This hub carries two rings of rollers on an omnidirectional wheel and turns on a fixed spindle. Along the axle from the wheel's middle, outward positive, the bearing cups are 90 x 17, seated against -131.25, and 55 x 13, seated against 118. The spindle between them is 50 thick at the inner bearing, 48 at -20 and 36 at 104.

Each ring, centred at ±122, has a middle plate of 114 bore and 25 width that stops at ±61 and takes a key 6 wide, and an end plate that meets the hub at ±158. Nine M6 screws hold each end plate, on a circle of 72 outside and 102 inside, and enter 10.5; its spigot enters the bearing bore. Either ring may carry 7.36 kN. Torque of up to 200 N m enters by the outer end plate. The need is 160 a year.

All the fits are round and share one axis, so the hub is turned from C45 bar, 316 mm long, and the cup seats are ground.

Both rings sit almost over the bearings, so little bending reaches the middle. There the outside drops to 98 mm over a 78 bore, a 10 mm wall. The 78 bore clears the spindle's thick end; beyond 22 it narrows to 48, which leaves a shoulder for the small cup.

The ends are 113 across, so the middle plates slide over them onto short seats of 113.9 and stop against collars of 122. Keyseats 20 long and 3.5 deep drive the plates: at 57 mm radius, 200 N m is 3.5 kN at most.

At the inner end, the M6 holes sit in a wall between 90 and 113. About 3 mm remains inside them and 2.5 outside, the thinnest place in the hub.

The model, in FreeCAD:

```python
"""Wheel hub."""

import math
import FreeCAD as App
import Part
from FreeCAD import Vector

INNER_BEARING, INNER_BEARING_Z = (50, 90, 21.75, 20, 17, 1.5), -153  # 30210: bore, outside, width, cone, cup, corner; the cone's back
OUTER_BEARING, OUTER_BEARING_Z = (30, 55, 17, 17, 13, 1), 135  # 32006
ROLLERS = 9
RING_Z = 122
DISH_Z = 48
BOSS_Z = 36
MID_COLLAR_Z = 61
WHEEL_SCREW_PCD, WHEEL_SINK = 72, 6.5
HUB_SEAT, HUB_END_D, HUB_COLLAR, HUB_WAIST, HUB_ROOM, HUB_BORE, HUB_ROOM_END = 114, 113, 122, 98, 78, 48, 22
INNER_SCREW_PCD = 102
HUB_KEY = (6, 6, 20, 3.5)
SLIDE_FIT = 0.1
CUP_PRESS = 0.035
HUB_END = RING_Z + BOSS_Z
HUB_SHOULDER = RING_Z - MID_COLLAR_Z
HUB_KEY_Z = RING_Z - (MID_COLLAR_Z + BOSS_Z) / 2 + 0.5
FLIP = App.Placement(Vector(0, 0, 0), App.Rotation(Vector(1, 0, 0), 180))


def polar(d, count, start=0):
    return [(d / 2 * math.cos(math.radians(start + 360 * k / count)), d / 2 * math.sin(math.radians(start + 360 * k / count))) for k in range(count)]


def broken(points):
    """A closed outline in which a point with a third value is chamfered by that much."""
    out = []
    for k, point in enumerate(points):
        if len(point) == 2:
            out.append(point)
            continue
        for other in (points[k - 1], points[(k + 1) % len(points)]):
            share = point[2] / math.dist(point[:2], other[:2])
            out.append((point[0] + (other[0] - point[0]) * share, point[1] + (other[1] - point[1]) * share))
    return out


def half_section(points):
    """What is revolved about Z: points are (radius, z)."""
    corners = [Vector(r, 0, z) for r, z in broken(points)]
    return Part.Face(Part.makePolygon(corners + corners[:1]))


def tap_depths(d, screw_in):
    """Depths of thread and of drilling for a screw that goes in so far."""
    return screw_in + 1.5 * COARSE[d], screw_in + 3 * COARSE[d] + 0.2


def tapped(d, screw_in):
    """A blind tapped hole down from the origin, with its core drill's point."""
    thread, drilled = tap_depths(d, screw_in)
    core = CORE[d]
    section = half_section([(0, 0), (d / 2, 0), (d / 2, -thread), (core / 2, -thread), (core / 2, -drilled), (0, -drilled - core / 2 * math.tan(math.radians(20)))])
    return section.revolve(Vector(0, 0, 0), Vector(0, 0, 1), 360)


def slot_cutter(key):
    """A DIN 6885 seat down from a shaft's skin, along X."""
    r, x, z = key[0] / 2, (key[2] - key[0]) / 2, -key[3]
    outline = Part.Wire([
        Part.LineSegment(Vector(-x, -r, z), Vector(x, -r, z)).toShape(),
        Part.Arc(Vector(x, -r, z), Vector(x + r, 0, z), Vector(x, r, z)).toShape(),
        Part.LineSegment(Vector(x, r, z), Vector(-x, r, z)).toShape(),
        Part.Arc(Vector(-x, r, z), Vector(-x - r, 0, z), Vector(-x, -r, z)).toShape(),
    ])
    return Part.Face(outline).extrude(Vector(0, 0, key[1]))


def on_shaft(radius, z):
    """The place on a shaft's +X side, with X along the shaft and Z outward."""
    return App.Placement(Vector(radius, 0, z), App.Rotation(Vector(0, 0, 1), Vector(0, -1, 0), Vector(1, 0, 0), "ZXY"))


COARSE = {3: 0.5, 4: 0.7, 5: 0.8, 6: 1, 8: 1.25, 10: 1.5, 16: 2}
CORE = {3: 2.5, 4: 3.3, 5: 4.2, 6: 5, 8: 6.8, 10: 8.5, 16: 14}
WHEEL_SCREW_IN = 16 - (DISH_Z - BOSS_Z - WHEEL_SINK)
INNER_CUP_Z, OUTER_CUP_Z = INNER_BEARING_Z + INNER_BEARING[2], OUTER_BEARING_Z - OUTER_BEARING[2]
INNER_CUP_D, OUTER_CUP_D = INNER_BEARING[1] - CUP_PRESS, OUTER_BEARING[1] - CUP_PRESS
HUB_SIDE = [(HUB_WAIST / 2, HUB_SHOULDER - 34), (HUB_COLLAR / 2, HUB_SHOULDER - 8), (HUB_COLLAR / 2, HUB_SHOULDER, 0.5), ((HUB_SEAT - SLIDE_FIT) / 2, HUB_SHOULDER),
            ((HUB_SEAT - SLIDE_FIT) / 2, RING_Z - BOSS_Z + 2), (HUB_END_D / 2, RING_Z - BOSS_Z + 4), (HUB_END_D / 2, HUB_END, 0.5)]
HUB = [*[(p[0], -p[1], *p[2:]) for p in HUB_SIDE[::-1]], *HUB_SIDE, (OUTER_CUP_D / 2, HUB_END, 0.5), (OUTER_CUP_D / 2, OUTER_CUP_Z), (HUB_BORE / 2, OUTER_CUP_Z),
       (HUB_BORE / 2, HUB_ROOM_END), (HUB_ROOM / 2, HUB_ROOM_END), (HUB_ROOM / 2, INNER_CUP_Z), (INNER_CUP_D / 2, INNER_CUP_Z), (INNER_CUP_D / 2, -HUB_END, 0.5)]
RINGS = [App.Placement(Vector(0, 0, RING_Z), App.Rotation()),
         App.Placement(Vector(0, 0, -RING_Z), App.Rotation(Vector(0, 0, 1), 180)) * FLIP]  # half a turn is four and a half pitches, which staggers the rings

hub = half_section(HUB).revolve(Vector(0, 0, 0), Vector(0, 0, 1), 360)
hole, seat = tapped(6, WHEEL_SCREW_IN), slot_cutter(HUB_KEY)
cutters = []
for ring, pcd in zip(RINGS, (WHEEL_SCREW_PCD, INNER_SCREW_PCD)):
    for x, y in polar(pcd, ROLLERS):
        place = ring * App.Placement(Vector(x, y, BOSS_Z), App.Rotation())
        cutters.append(hole.transformed(place.toMatrix()))
    place = ring * on_shaft(HUB_SEAT / 2, HUB_KEY_Z - RING_Z)
    cutters.append(seat.transformed(place.toMatrix()))

result = hub.cut(cutters)
Part.show(result)
```
